We need the top shell of a toy quadcopter, styled like a small fighter. Floor is z = 0, nose toward −y, sizes in mm.

It stands on a deck at z = 22.5, held by 1.4 screws from below at (0, −21.4) and (±15, 1), which reach z = 26.6. Its edge meets a rim at z = 21.5 that drops ahead of y = −25 to 15.3 at y = −40. Arms 15 wide with ridges near z = 28 pass out at (±18.7, −15.3) and (±17.8, 14.3).

Inside are a board 24 wide from y = −8 to 29.5, leads up to z = 34, and an aerial at z = 35.2 on the centre line. A barometer at (−8.4, 6.8) needs outside air, and its foam pad must be held down at z = 29.8. A 3 mm emitter with a 3.8 flange sits in the nose at y = −37.9, z = 13.8. Two fingers must reach the battery plug, which ends at y = 43 below z = 25.4.

Blades sweep above z = 47; stay under 45. Yearly need: 100,000.

The shell carries almost no load, so it is a 0.9 mm ABS injection moulding that parts along its lower edge. The panels, cockpit and spine are steps in the roof and leave the mould upward with it.

Three bosses stand on the deck. Their 1.1 mm pilot holes are 5.6 mm deep, so the screws can't bottom. A fourth post ends at z = 29.8 and presses on the barometer's foam.

A 4.2 mm hole in each cheek lets outside air into the barometer's room. These holes face sideways, so the mould needs a side pin for each.

The lower edge is notched round the arms with 0.15 mm to spare. Behind y = 26 it climbs from 21.5 to above 31 mm, which leaves the battery plug open to the fingers. A pocket in the tip of the snout clears the emitter's flange. The highest point is the hump behind the cockpit, at 40.4 mm, well under the blades.

The model, in FreeCAD:

```python
"""Canopy."""

import math
import FreeCAD as App
import Part
from FreeCAD import Vector

WALL = 0.9
BOX_WALL = 1.2
DRAFT = 1.0
BORE_DRAFT = 0.6
SCREW_LONG = 6
PILOT_D = 1.1
BOSS_D = 3.2
LED_FLANGE_D = 3.8
LED_FLANGE_H = 1.0
ROTOR_PITCH = 103.2
POD_ANGLE = 53
BODY_SEAM = 21.5
ARMS = {-1: [(10.5, -7, 7.7), (18.7, -15.3, 7.2), (29.7, -26.6, 6.4), (41.1, -37.9, 5.7)],
        1: [(10, 9, 8.3), (17.8, 14.3, 7.5), (26.8, 21.8, 6.5), (34.8, 29.9, 5.7), (41.6, 38.4, 5.5)]}
ARM_SHOULDER, ARM_RIDGE = 24.7, 1.3
ARM_TOP = {-1: (28.1, -0.023), 1: (28.8, -0.032)}  # height over the centre, and rise per mm outward
POD_R, POD_TOP_R, POD_NECK_ANGLE = 11, 8.2, 48
NOSE_LINE = [(-70, 9), (-45.3, 9), (-41.4, 15.1), (-40, 15.3), (-25.7, 16.9), (-25.2, BODY_SEAM)]  # y, z of the rim
EMITTER_Y, EMITTER_Z = -37.9, 13.8
DECK_T = 1.0
DECK_TOP = BODY_SEAM + DECK_T
BOARD_T = 0.8
BOARD_Z = 25.4
BOARD_TOP = BOARD_Z + BOARD_T
BAROMETER = (-8.4, 6.8)
BAROMETER_SIZE = (2.5, 2, 0.95)
PAD_T = 4
PAD_SQUEEZE = 0.33
ROOF = [(-43.5, 10, 0.035), (-40.4, 16.2, 0.04), (-38, 20.3, 0.05), (-35, 24.5, 0.06), (-31.5, 28.2, 0.063), (-27, 31.7, 0.056), (-21.8, 34.3, 0.04),
        (-13, 36.6, 0.022), (-4, 38, 0.016), (9, 39, 0.015), (25, 38.6, 0.018), (36, 37, 0.021), (48, 34, 0.035)]
FLANK = [(10.2, -26.4), (16, -12), (19.3, -4), (21, 7), (20.2, 18), (15.8, 35.6), (6.5, 41), (6.1, 45.6), (0, 47.6)]  # at the seam
SNOUT = [(4.3, -39.4), (7.5, -30.6), (9.7, -24)]
FLANK_LEAN, SNOUT_LEAN = 9, 11
TAIL_LINE = [(26, BODY_SEAM), (35.5, 31.2), (49, 33.6)]
PLATE = [(3.6, -42), (3.8, -39), (5.1, -33), (6.6, -27), (10, -17), (14.6, -6.1), (11.9, -3.7), (9.7, 0.7), (9.7, 27), (4.4, 37), (4.4, 49)]
SIDE_PANEL = [(8, 1.5), (10.6, -1.6), (17.6, 9.4), (12.6, 33.8), (3.5, 38.6)]
LEDGE = [(10.9, -3), (19.3, 5.6), (19.3, 11), (9.2, 1)]  # the lower step in front of the side panel
COCKPIT = [(0.9, -21.8), (2.1, -20.4), (3, -18.4), (3.6, -15.8), (3.8, -13.3), (3.6, 15.3)]
COCKPIT_RIB = [(1.9, -1), (2.4, 12.6)]
CHANNEL = [(3.3, -3), (4.8, 4.6), (4.8, 26.5), (3.3, 26.5)]
SPINE = [(0.5, -10), (1.2, -8), (1.1, 12.4), (3, 14.6)]
CREST_W, PLATE_STEP, PANEL_STEP, COCKPIT_H, SPINE_H, CREST_H = 1.0, 0.7, 0.3, 0.35, 0.85, 0.6
HUMP = [(17.6, 40.4), (26.4, 38.8)]  # y and crown
HUMP_R, VENT_Y, VENT_D = 4.8, 27.6, 1.0
SCOOP_W, SCOOP_L, SCOOP_LEAD, SCOOP_Z = 4.2, 1.8, 1.2, 36.8
LEDGE_H, CHANNEL_DEPTH, COCKPIT_RIB_H, PIP_D, PIP_H = 0.2, 0.25, 0.55, 1.5, 0.75
EYE_Y, EYE_Z, EYE_D = -31.5, 19.4, 4.2
CANOPY_SCREWS = [(0, -21.4), (15, 1), (-15, 1)]


def tan(degrees):
    return math.tan(math.radians(degrees))


def polar(r, degrees):
    return Vector(r * math.cos(math.radians(degrees)), r * math.sin(math.radians(degrees)), 0)


def pod(side, end):
    """Where a pod stands: origin on the floor under the rotor shaft, x outward."""
    return App.Placement(Vector(side * ROTOR_PITCH / 2, end * ROTOR_PITCH / 2, 0),
                         App.Rotation(Vector(0, 0, 1), end * (90 - side * (90 - POD_ANGLE))))


def both(half):
    """A closed outline from its half on +x, listed from front to rear."""
    return [*half, *((-x, y) for x, y in reversed(half) if x)]


def polygon(points):
    """A closed wire through the points."""
    return Part.makePolygon([*points, points[0]])


def level(points, z):
    return polygon([Vector(p[0], p[1], z) for p in points])


def prism(points, z0=0, z1=45):
    return Part.Face(level(points, z0)).extrude(Vector(0, 0, z1 - z0))


def across(points, reach=120):
    """A side view (y, z) drawn out along x."""
    return Part.Face(polygon([Vector(-reach, y, z) for y, z in points])).extrude(Vector(2 * reach, 0, 0))


def turned(*points):
    """A solid about z from its profile (r, z)."""
    return Part.Face(polygon([Vector(r, 0, z) for r, z in points])).revolve(Vector(0, 0, 0), Vector(0, 0, 1), 360)


def loft(wires, ruled=False):
    return Part.makeLoft(wires, True, ruled, False, 8)


def post(d, z0, z1, draft=DRAFT):
    """A round post or hole, d across at z0, that widens toward z1."""
    return turned((0, z0), (d / 2, z0), (d / 2 + abs(z1 - z0) * tan(draft), z1), (0, z1))


def seat_hole(z0, z1, d, draft=0.0):
    """A cored hole from z0 to z1, d across at half its depth, with a lead-in at z0."""
    lead, taper = math.copysign(0.3, z1 - z0), (abs(z1 - z0) - 0.3) / 2 * tan(draft)
    return turned((0, z0), (d / 2 + 0.2, z0), (d / 2 + taper, z0 + lead), (d / 2 - taper, z1), (0, z1))


def pilot(z0, z1):
    """The hole in which a tapping screw forms its thread."""
    return seat_hole(z0, z1, PILOT_D, BORE_DRAFT)


def slab(x, y, w, l, z0, z1, draft=DRAFT):
    """A block, w by l at z0, that widens toward z1."""
    corners = lambda more: [(x + i * (w / 2 + more), y + j * (l / 2 + more)) for i, j in ((-1, -1), (1, -1), (1, 1), (-1, 1))]
    return loft([level(corners(0), z0), level(corners(abs(z1 - z0) * tan(draft)), z1)], ruled=True)


def beside(points, distance, closed=False):
    """The corners of a line that runs at a distance to the left of the given one."""
    points = [Vector(p[0], p[1], 0) for p in points]
    following = points[1:] + (points[:1] if closed else [])
    normals = [Vector(0, 0, 1).cross(b - a).normalize() for a, b in zip(points, following)]
    pairs = zip(normals[-1:] + normals, normals) if closed else zip(normals[:1] + normals, normals + normals[-1:])
    return [p + (a + b) * (distance / (1 + a.dot(b))) for p, (a, b) in zip(points, pairs)]


def strip(points, width):
    return beside(points, width / 2) + beside(points, -width / 2)[::-1]


def pair(shape):
    return [shape, shape.mirror(Vector(0, 0, 0), Vector(1, 0, 0))]


def spline(points, parameters=None):
    curve = Part.BSplineCurve()
    if parameters:
        curve.interpolate(Points=points, Parameters=[float(t) for t in parameters])
    else:
        curve.interpolate(Points=points)
    return curve


def clamped_spline(points, ways, knots):
    """A cubic spline that passes the points at the given knots, with the given derivatives at its ends."""
    poles = [points[0], points[0] + ways[0] * ((knots[1] - knots[0]) / 3), *points[1:-1],
             points[-1] - ways[1] * ((knots[-1] - knots[-2]) / 3), points[-1]]
    padded = [knots[0], *knots, knots[-1]]
    for _ in range(80):  # settles on the poles that meet all points
        for i in range(1, len(points) - 1):
            t0, t1, t2, t3, t4 = padded[i - 1:i + 4]
            a = (t3 - t2) ** 2 / ((t3 - t1) * (t3 - t0))
            c = (t2 - t1) ** 2 / ((t3 - t1) * (t4 - t1))
            poles[i + 1] = (points[i] - poles[i] * a - poles[i + 2] * c) * (1 / (1 - a - c))
    curve = Part.BSplineCurve()
    curve.buildFromPolesMultsKnots(poles, [4] + [1] * (len(knots) - 2) + [4], knots, False, 3)
    return curve


def arm_line(end):
    """An arm's centre line; the height of its points is the arm's half width."""
    return spline([Vector(*row) for row in ARMS[end]])


def on_arm(end, along, out=0.0):
    """A point in plan so far along the left arm and to its side, and the arm's half width there."""
    line = arm_line(end)
    p, way = line.getD1(line.parameterAtDistance(along, line.FirstParameter))
    return Vector(p.x, p.y, 0) + Vector(-way.y, way.x, 0).normalize() * out, p.z


def sloping(height):
    """The height of a plane that rises outward along the diagonal."""
    return lambda p: height[0] + height[1] * (p.x + abs(p.y)) / math.sqrt(2)


def limb_outline(end, half, radius, height):
    """Round a left arm and its pod; half gives the half width from that at the seam, height the z of a point."""
    lift = lambda p: Vector(p.x, p.y, height(p))
    rim = lambda angle: lift(pod(1, end).multVec(polar(radius, angle)))
    length, sides = arm_line(end).length(), []
    for hand in (1, -1):
        stations = [length * k / 4 for k in range(5)]
        points = [lift(on_arm(end, s, hand * half(on_arm(end, s)[1]))[0]) for s in stations]
        neck = hand * (180 - POD_NECK_ANGLE)
        ways = [(points[1] - points[0]).normalize(), (rim(neck - hand) - rim(neck + hand)).normalize()]
        sides.append(clamped_spline([*points, rim(neck)], ways, [*stations, length + 10]))
    return Part.Wire([sides[0].toShape(), Part.Arc(sides[0].EndPoint, rim(0), sides[1].EndPoint).toShape(),
                      sides[1].toShape(), Part.makeLine(sides[1].StartPoint, sides[0].StartPoint)])


def upper_limb(end, inset=0.0):
    """The top of a left arm and its pod, inset under the skin; it reaches past the seam."""
    low, shoulder = BODY_SEAM - 1 - inset, ARM_SHOULDER - 0.6 * inset
    top = lambda p: sloping(ARM_TOP[end])(p) - inset
    flare, ridge = (shoulder - low) * tan(DRAFT), ARM_RIDGE - 0.3 * inset
    r0, r1 = POD_R - inset, POD_TOP_R - 0.2 * inset
    edge = limb_outline(end, lambda w: w - inset, r0, lambda p: shoulder)
    band = loft([limb_outline(end, lambda w: w - inset + flare, r0 + flare, lambda p: low), edge], ruled=True)
    middle = limb_outline(end, lambda w: (w - inset + ridge) / 2, (r0 + r1) / 2, lambda p: (shoulder + top(p)) / 2 + max(p.Length - 55, 0) ** 0.5 * 0.07)
    return band.fuse(loft([edge, middle, limb_outline(end, lambda w: ridge, r1, top)]))


def roof(rise):
    """All that lies under the canopy's roof, raised so far over its top plate."""
    line, reach, sections = spline([Vector(100 * k, y, z) for y, z, k in ROOF]), 23, []
    length = line.length()
    for i in range(25):
        p, way = line.getD1(line.parameterAtDistance(length * i / 24, line.FirstParameter))
        q = p + Vector(0, -way.z, way.y).normalize() * rise
        y, z = q.y, q.z
        fall = (p.x / 100 - 2 * rise * (p.x / 100) ** 2) * reach ** 2
        eaves = [Vector(side * reach, y, z - fall) for side in (-1, 1)]
        walls = Part.makePolygon([eaves[1], Vector(reach, y, -30), Vector(-reach, y, -30), eaves[0]])
        arch = Part.BezierCurve()
        arch.setPoles([eaves[0], Vector(0, y, z + fall), eaves[1]])
        sections.append(Part.Wire([arch.toShape(), *walls.Edges]))
    return loft(sections)


def canopy_sides(inset):
    """The leaning walls of the body and the snout."""
    def flank(z):
        p = [Vector(q.x, q.y, z) for q in beside(both(FLANK), inset + (z - BODY_SEAM) * tan(FLANK_LEAN), True)]
        curves = [spline(p[:4], [0, 15, 24, 35]).toShape(), Part.Arc(*p[3:6]).toShape(), *Part.makePolygon(p[5:12]).Edges,
                  Part.Arc(*p[11:14]).toShape(), spline(p[13:], [0, 11, 20, 35]).toShape(), Part.makeLine(p[-1], p[0])]
        return Part.Wire(curves)

    def snout(z):
        half = [(x - 1.08 * inset - (z - BODY_SEAM) * tan(SNOUT_LEAN), y) for x, y in SNOUT]
        half[0] = (max(half[0][0], 0.3), half[0][1] + inset + (z - BODY_SEAM) * tan(FLANK_LEAN))
        half[-1] = (half[-1][0], half[-1][1] + 1.5 * inset)
        return level(both(half), z)
    return loft([flank(13 - inset), flank(42)], ruled=True).fuse(loft([snout(12 - inset), snout(36)], ruled=True))


def under_skirt():
    """All that lies below the canopy's edge."""
    return across([(-70, NOSE_LINE[3][1]), *NOSE_LINE[3:], *TAIL_LINE, (80, TAIL_LINE[-1][1]), (80, -40), (-70, -40)])


def canopy_room(inset):
    room = roof(-PLATE_STEP - inset)
    room = room.fuse(pair(roof(-PANEL_STEP - inset).common(prism(beside(SIDE_PANEL, inset, True), 9))))
    room = room.fuse(roof(-inset).common(prism(beside(both(PLATE), inset, True), 10)))
    room = room.fuse(roof(COCKPIT_H - inset).common(prism(beside(both(COCKPIT[-2:]), inset, True), 11)))
    return room.common(canopy_sides(inset))


def arm_notches():
    return [s for end in ARMS for s in pair(upper_limb(end, -0.15).common(prism([(7, -34), (34, -34), (34, 34), (7, 34)])))]


def eye(reach=15):
    return Part.makeCylinder(EYE_D / 2, reach, Vector(3, EYE_Y, EYE_Z), Vector(1, 0, 0))


def emitter_pocket():
    """Room for the emitter's flange in the tip of the snout."""
    return slab(0, EMITTER_Y, LED_FLANGE_D + 0.2, 2 * LED_FLANGE_H + 0.3, EMITTER_Z + LED_FLANGE_D / 2 + 0.1, EMITTER_Z, 3)


def ring(r, y, z):
    """An upright circle that faces along y."""
    return Part.Wire([Part.makeCircle(r, Vector(0, y, z), Vector(0, 1, 0))])


def scoop():
    """The open mouth of the hump, and the hollow behind it."""
    (y, crown), (y1, crown1) = HUMP
    rings = [ring(HUMP_R - WALL - 0.05, y + dy, crown - HUMP_R + dy * (crown1 - crown) / (y1 - y)) for dy in (-SCOOP_LEAD - 1, SCOOP_L + 1)]
    return loft(rings).common(slab(0, y + (SCOOP_L - SCOOP_LEAD) / 2, SCOOP_W, SCOOP_L + SCOOP_LEAD, crown, crown - HUMP_R, 3))


def make_canopy():
    canopy = roof(-PLATE_STEP)
    canopy = canopy.fuse(pair(roof(-PANEL_STEP).common(prism(SIDE_PANEL, 9))))
    crest = [(CREST_W / 2, -42), (CREST_W / 2, SPINE[1][1])]
    for rise, half in ((0, PLATE), (COCKPIT_H, COCKPIT), (CREST_H, crest), (SPINE_H, SPINE)):
        canopy = canopy.fuse(roof(rise).common(prism(both(half), 10 + rise)))
    canopy = canopy.fuse(pair(roof(LEDGE_H - PLATE_STEP).common(prism(LEDGE, 8))))
    canopy = canopy.cut(pair(prism(CHANNEL, 30).cut([roof(-CHANNEL_DEPTH), prism(both(COCKPIT), 20, 50)])))
    canopy = canopy.fuse(pair(roof(COCKPIT_RIB_H).common(prism(strip(COCKPIT_RIB, CREST_W / 2), 12))))
    canopy = canopy.fuse(roof(PIP_H).common(post(PIP_D, 13, 40, 0).translated(Vector(0, COCKPIT[0][1], 0))))
    canopy = canopy.fuse(loft([ring(HUMP_R, y, z - HUMP_R) for y, z in HUMP]))
    canopy = canopy.common(canopy_sides(0))
    canopy = canopy.cut([canopy_room(WALL), under_skirt()])
    canopy = canopy.fuse(slab(0, HUMP[0][0] + WALL, SCOOP_W + 2 * BOX_WALL, 2 * SCOOP_L + 0.4, SCOOP_Z, HUMP[1][1] - 0.3))  # the walls of the scoop
    canopy = canopy.cut([*arm_notches(), *pair(eye()), emitter_pocket(), scoop()])

    # three screw bosses, and a post that traps the barometer's pad
    posts = [post(BOSS_D - 0.2, DECK_TOP, 40, BORE_DRAFT).translated(Vector(x, y, 0)) for x, y in CANOPY_SCREWS]
    posts.append(post(2, BOARD_TOP + BAROMETER_SIZE[2] + PAD_T * (1 - PAD_SQUEEZE), 40).translated(Vector(*BAROMETER, 0)))
    canopy = canopy.fuse([p.common(roof(-PLATE_STEP - WALL / 2 if abs(p.BoundBox.Center.x) > 10 else -WALL / 2)) for p in posts])
    canopy = canopy.cut([pilot(DECK_TOP, BODY_SEAM - WALL + SCREW_LONG + 1.5).translated(Vector(x, y, 0)) for x, y in CANOPY_SCREWS])
    canopy = canopy.cut(Part.makeCylinder(VENT_D / 2, 30, Vector(0, VENT_Y, BODY_SEAM)))
    return canopy.removeSplitter()


result = make_canopy()
Part.show(result)
```
